- Wheel centre for a light sprayer trailer that runs through wet soil; two a year.
- Distances run outward from the hub's inner face, along a fixed 8 mm axle.
- Axle: shoulder at 1, then an 8 mm journal. A washer and an M6 locknut close the stack at 25 and must stay reachable with a socket.
- Two sealed 608 bearings (8 × 22 × 7), from 1 to 8 and from 18 to 25, with a sleeve between their inner rings.
- Tyre: cellular rubber, 122 × 38, its middle at 15. Its bore is 50.4 mm and is meant to be stretched by 3 %. A bead in the bore lies from 10 to 14, 47.5 mm inside. At the outer end the tyre has a recess 60.4 wide, from 27 to 30.
- Load: 80 N on the wheel in a knock.

Two hubs are too few for a mould, and wet soil would corrode steel, so I turn them from acetal rod in two set-ups.

The tyre sets the outside. A 52 mm bed stretches its bore by 3 %, a groove 49 mm in diameter takes the bead, and a 60 mm flange fills the recess and stops the tyre from working outward.

Inside, each bearing is pressed in from its own end against a shoulder, which keeps them 10 mm apart. The seats are 21.91 mm, or 0.09 under the bearing: acetal is soft, and a metal fit of a hundredth would soon be loose.

The outer face is dished 3 mm deep over a 46 mm circle, so the washer and nut are easy to reach. Six 5 mm holes run through the web on a 35 mm circle, with 4 mm of material left to the bearing seats.

The model, in CadQuery:

```python
"""Trailer hub. z from its inner face."""

import cadquery as cq

AXLE_SHOULDER = 113
JOURNAL_L = 23.9
WHEEL_HUB_R, WHEEL_HUB_W, WHEEL_HUB_Y, WHEEL_BED_R, WHEEL_DISH_R, WHEEL_DISH = 30, 30, 112, 26, 23, 3
WHEEL_HOLES, WHEEL_HOLES_R, WHEEL_HOLE = 6, 17.5, 5
WHEEL_SEAT, WHEEL_PRESS, WHEEL_BEARING_W = 22, 0.09, 7  # sealed 608 bearings
BEAD_R, BEAD_Z, BEAD_W = 24.5, 10, 4  # the groove that keeps the tyre on

WHEEL_SEATS = (AXLE_SHOULDER - WHEEL_HUB_Y, AXLE_SHOULDER + JOURNAL_L + 0.1 - WHEEL_BEARING_W - WHEEL_HUB_Y)

seat, dish = (WHEEL_SEAT - WHEEL_PRESS) / 2, WHEEL_HUB_W - WHEEL_DISH
hub = (
    cq.Workplane("XZ")
    .polyline([
        (seat + 0.4, 0), (WHEEL_BED_R - 1, 0), (WHEEL_BED_R, 1), (WHEEL_BED_R, BEAD_Z), (BEAD_R, BEAD_Z), (BEAD_R, BEAD_Z + BEAD_W), (WHEEL_BED_R, BEAD_Z + BEAD_W),
        (WHEEL_BED_R, dish), (WHEEL_HUB_R, dish), (WHEEL_HUB_R, WHEEL_HUB_W - 0.5), (WHEEL_HUB_R - 0.5, WHEEL_HUB_W),
        (WHEEL_DISH_R + 2, WHEEL_HUB_W), (WHEEL_DISH_R, dish), (seat + 0.4, dish), (seat, dish - 0.4), (seat, WHEEL_SEATS[1]), (seat - 1.5, WHEEL_SEATS[1]),
        (seat - 1.5, WHEEL_SEATS[0] + WHEEL_BEARING_W), (seat, WHEEL_SEATS[0] + WHEEL_BEARING_W), (seat, 0.4),
    ])
    .close()
    .revolve(360, (0, 0, 0), (0, 1, 0))
)
holes = (
    cq.Workplane("XY")
    .polarArray(WHEEL_HOLES_R, 0, 360, WHEEL_HOLES)
    .circle(WHEEL_HOLE / 2)
    .extrude(WHEEL_HUB_W)
)

result = hub.cut(holes)
```
